- Crosspiece that hangs two suction cups under a gripping frame.
- Datum: middle of the frame. Two aluminium rails, 40 mm wide, lie at ±290 mm, each with a slot for M8 nuts along its middle.
- The cups' centres are at ±340 mm. Each hangs from an M24 bush with a Ø30 collar below and a nut above, 30 mm across flats.
- The nut must be free to turn beside the rail.
- Each cup pulls down with up to 360 N in normal work, and 570 N if half the cups fail.
- The bar may stick out 30 mm past the cups' centres.
- Oil from the sheets, and hands when cups are changed.
- 240 a year.

The load sits 50 mm outboard of the rail's screw, so the bar bends most at that screw's hole. With 570 N the moment is 28.5 N m. A section of 40 × 6 mm, less the 9 mm hole, takes it at 153 MPa, and normal work gives 97. S235 is good for 235. At 4 mm thick the emergency load would pass that.

So it is a flat strip, 730 × 40 × 6 mm, laser-cut with all four holes, which need no machining. The width matches the rail. Its ends reach 25 mm past the cups' centres and are rounded to 6 mm.

The Ø24.5 holes take the bushes with a little play. The nut's corners stay about 13 mm off the rail, enough to turn it.

Edges are broken on both faces for the hands that change cups, and zinc plating handles the oil and damp.

The model, in FreeCAD:

```python
"""Cup bar."""

import FreeCAD as App
import Part
from FreeCAD import Vector

CLEARANCE = {4: 4.5, 5: 5.5, 6: 6.6, 8: 9, 10: 11, 12: 13.5, 16: 17.5}  # ISO 273, medium
EDGE = 0.4  # cut edges that a hand meets are broken by so much, drawn or not


def grid(xs, ys):
    return [(x, y) for x in xs for y in ys]


def both(size, middle=0):
    return middle - size, middle + size


FRAME_W = 620
PROFILE = 40
RAIL_X = (FRAME_W - PROFILE) / 2
BAR_L, BAR_T, CUP_X, BUSH_HOLE = 730, 6, 340, 24.5


def break_edges(plate, *faces):
    """Breaks the outline of the plate, on its lowest face (0), its highest (-1) or both."""
    flats = sorted(
        [f for f in plate.Faces if f.BoundBox.ZLength < 0.001],
        key=lambda f: f.CenterOfMass.z,
    )
    return plate.makeChamfer(EDGE, [edge for k in faces for edge in flats[k].OuterWire.Edges])


bar = Part.makeBox(BAR_L, PROFILE, BAR_T, Vector(-BAR_L / 2, -PROFILE / 2, 0))
bar = bar.makeFillet(6, [e for e in bar.Edges if e.BoundBox.ZLength > BAR_T / 2])

holes = [Part.makeCylinder(BUSH_HOLE / 2, BAR_T, Vector(x, y, 0)) for x, y in grid(both(CUP_X), [0])]
holes += [Part.makeCylinder(CLEARANCE[8] / 2, BAR_T, Vector(x, y, 0)) for x, y in grid(both(RAIL_X), [0])]
bar = bar.cut(Part.makeCompound(holes))
bar = break_edges(bar.Solids[0], 0, -1)

result = bar
Part.show(result)
```
